Two folding propeller blades are held between a hub and this cover. The cover supports the upper ends of the pivots, so that they are not bent like pegs.

- Datum: the shaft's axis. The hub's top is flat and 28 mm across, with four M3 screws passing down through it on a 20 mm circle, at 45° to the blades.
- Pivots: 6 mm shoulder screws at 27 mm on either side, with 10 mm heads that rest on this part.
- Below it, a 22 mm washer on each pivot needs backing over most of its face.
- Each blade pulls outward with about 800 N at 3,500 rpm; the hub below takes half.
- It spins, so mass and balance matter.
- Quantity: 320 a year. Outdoors.

Nothing here needs height, so the cap is a flat piece, laser-cut from 2.28 mm 6061-T6 sheet. Only the two pivot holes need accuracy, and these are reamed to 6 mm afterwards.

The outline is 80 mm long and 26 mm wide with round ends, which reaches past the washer's outer edge, and it widens to 28 mm over the hub. Three 7 mm holes, one in the middle and one 17 mm out on each side, remove weight symmetrically; the outer two take a little of the washers' backing on the hub's side.

The weakest section is across an outer 7 mm hole: 19 x 2.28 mm = 43 mm². Half a blade's pull, 400 N, makes 9 MPa there, and 29 MPa where the pivot presses on its hole. Even if the cap took the whole pull, it would stay far below yield. The 3.4 mm screw holes have play, so the reamed holes set its place.

The model, in CadQuery:

```python
"""Prop cap."""

from math import cos, radians, sin
import cadquery as cq

CLEAR = {2.5: 2.9, 3: 3.4, 4: 4.5, 5: 5.5, 6: 6.6}


def polar(r, angle):
    return r * cos(radians(angle)), r * sin(radians(angle))


def ring(r, count, start=0):
    return [polar(r, start + 360 * k / count) for k in range(count)]


PIVOT_X = 27
HUB_D = 28
YOKE_W = 26
CAP_T = 2.28
HUB_SCREWS = ring(10, 4, 45)
PIVOT_D = 6


def yoke(thickness):
    hub = cq.Workplane("XY").circle(HUB_D / 2).extrude(thickness)
    return (
        cq.Workplane("XY")
        .slot2D(2 * PIVOT_X + YOKE_W, YOKE_W)
        .extrude(thickness)
        .union(hub)
        .edges("|Z")
        .filter(lambda e: abs(e.Center().x) < HUB_D / 2)
        .fillet(8)
    )


result = (
    yoke(CAP_T)
    .faces(">Z")
    .workplane(origin=(0, 0, 0))
    .pushPoints(HUB_SCREWS)
    .hole(CLEAR[3])
    .pushPoints([(PIVOT_X, 0), (-PIVOT_X, 0)])
    .hole(PIVOT_D)
    .pushPoints([(17, 0), (-17, 0), (0, 0)])
    .hole(7)
)
```
